An angle sensor sits below a servo's output shaft and has to follow it exactly. This part joins the two. Heights are from the sensor's mounting face.

- Sensor shaft: 3.0 mm across, 2.2 mm over its flat, ending at 3.3 mm; the fixed collar round it is 0.8 mm high.
- Output shaft: steel, lower end at 4.9 mm, with a socket 3.5 mm deep. The socket is 3.1 x 2.6 mm with two corners bevelled by 0.9 mm, and flares by 0.15 mm a side toward its mouth over the first 2.3 mm.
- Room round the part: 7.0 mm across up to 5.0 mm high.
- No rotary play over 95° each way. The shafts may be slightly out of line, and the output moves up and down by 0.1 mm.
- No thrust on the sensor; the output shaft must lift off by hand and go back one way only.
- 10,000 a year.

No play, yet free to slide: that asks for a light spring fit in a slippery plastic, so the part is moulded in acetal.

The lower end is a round body, 5.2 mm across and 3.2 mm high. Its D-shaped hole is 0.06 mm under the sensor shaft's size and 2.3 mm deep, so it presses on and stays.

Above it stands a peg 4 mm long, 2.94 x 2.68 mm, with the socket's two bevels, so it enters one way only. It is 0.08 mm too thick for the socket's flats and 0.16 mm free along them. A 1 mm slit divides it into two prongs 0.84 mm thick, each bent by 0.04 mm. As a cantilever that takes 1 to 2 N, enough to remove play and little enough to slide and lift off by hand.

With its base 0.2 mm above the sensor's collar, the peg ends 0.2 mm below the socket's floor, so end play puts no thrust on the sensor.

CAD program (build123d, mm):

```python
"""Sensor coupling. Pressed on the potentiometer's D shaft, and keyed into the output gear, whose socket's floor keeps it down.

The two prongs of its slit peg spring against the socket's flats with 2 N: they leave no play to hunt in,
slide with the shaft's end play, and give to an offset of the two axes.

z = 0 is the coupling's base, 1 mm above the sensor's mounting face. Z_POT and Z_COUPLING are the heights of that face and this base in the servo."""

import math
from build123d import *

DRAFT = 0.6
SHAFT_CHAMFER = 0.2
DRIVE_SOCKET, DRIVE_BEVEL, DRIVE_R = (3.1, 2.6), 0.9, 0.3  # for the sensor coupling: oblong, with two corners bevelled
Z_POT = 16.0
POT_SHAFT_D = 3.0
POT_SHAFT_FLAT = 2.2
POT_SHAFT_L = 3.3
COUPLING_D, COUPLING_H, COUPLING_GRIP, Z_COUPLING = 5.2, 3.2, 0.06, 17.0
PEG_L, PEG_SLIT, PEG_GRIP, PEG_PLAY = 4.0, 1.0, 0.08, 0.16  # tight across its flats, free along them
UP = (Align.CENTER, Align.CENTER, Align.MIN)
RIGHT = (Align.MIN, Align.CENTER)


def level(z):
    return Plane.XY.offset(z)


def edges_at(part, z):
    return part.edges().filter_by(lambda edge: all(abs((edge @ t).Z - z) < 1e-4 for t in (0, 0.5, 1)))


def turned(*outline):
    """A solid of revolution about z through (diameter, z) corners."""
    with BuildPart() as solid:
        with BuildSketch(Plane.XZ):
            Polygon(*[(d / 2, z) for d, z in outline], align=None)
        revolve(axis=Axis.Z)
    return solid.part


def drafted(d, z_root, z_tip, x=0.0, y=0.0, draft=DRAFT):
    """A round boss or core pin, d across at its root, that narrows toward its tip."""
    tip = d - 2 * abs(z_tip - z_root) * math.tan(math.radians(draft))
    return Pos(x, y) * turned((0, z_root), (d, z_root), (tip, z_tip), (0, z_tip))


def d_section(d, over_flat):
    """A round with one flat, toward +x."""
    with BuildSketch() as section:
        Circle(d / 2)
        with Locations((over_flat - d / 2, 0)):
            Rectangle(d, d, align=RIGHT, mode=Mode.SUBTRACT)
    return section.face()


def drive_section(along=0.0, across=0.0):
    """The sensor coupling's socket, made longer and wider; its bevelled end lets the peg in one way only."""
    with BuildSketch() as section:
        Rectangle(DRIVE_SOCKET[0] + along, DRIVE_SOCKET[1] + across)
        chamfer(section.vertices().group_by(Axis.X)[0], DRIVE_BEVEL + across / 2)
        fillet(section.vertices().group_by(Axis.X)[-1], DRIVE_R)
    return section.face()


with BuildPart() as coupling:
    add(drafted(COUPLING_D, COUPLING_H, 0))
    extrude(level(COUPLING_H) * drive_section(-PEG_PLAY, PEG_GRIP), amount=PEG_L)
    chamfer(edges_at(coupling, COUPLING_H + PEG_L), SHAFT_CHAMFER)
    with Locations((0, 0, COUPLING_H)):
        Box(COUPLING_D, PEG_SLIT, PEG_L, align=UP, mode=Mode.SUBTRACT)
    extrude(d_section(POT_SHAFT_D - COUPLING_GRIP, POT_SHAFT_FLAT - COUPLING_GRIP), amount=Z_POT + POT_SHAFT_L - Z_COUPLING, mode=Mode.SUBTRACT)

result = coupling.part
```
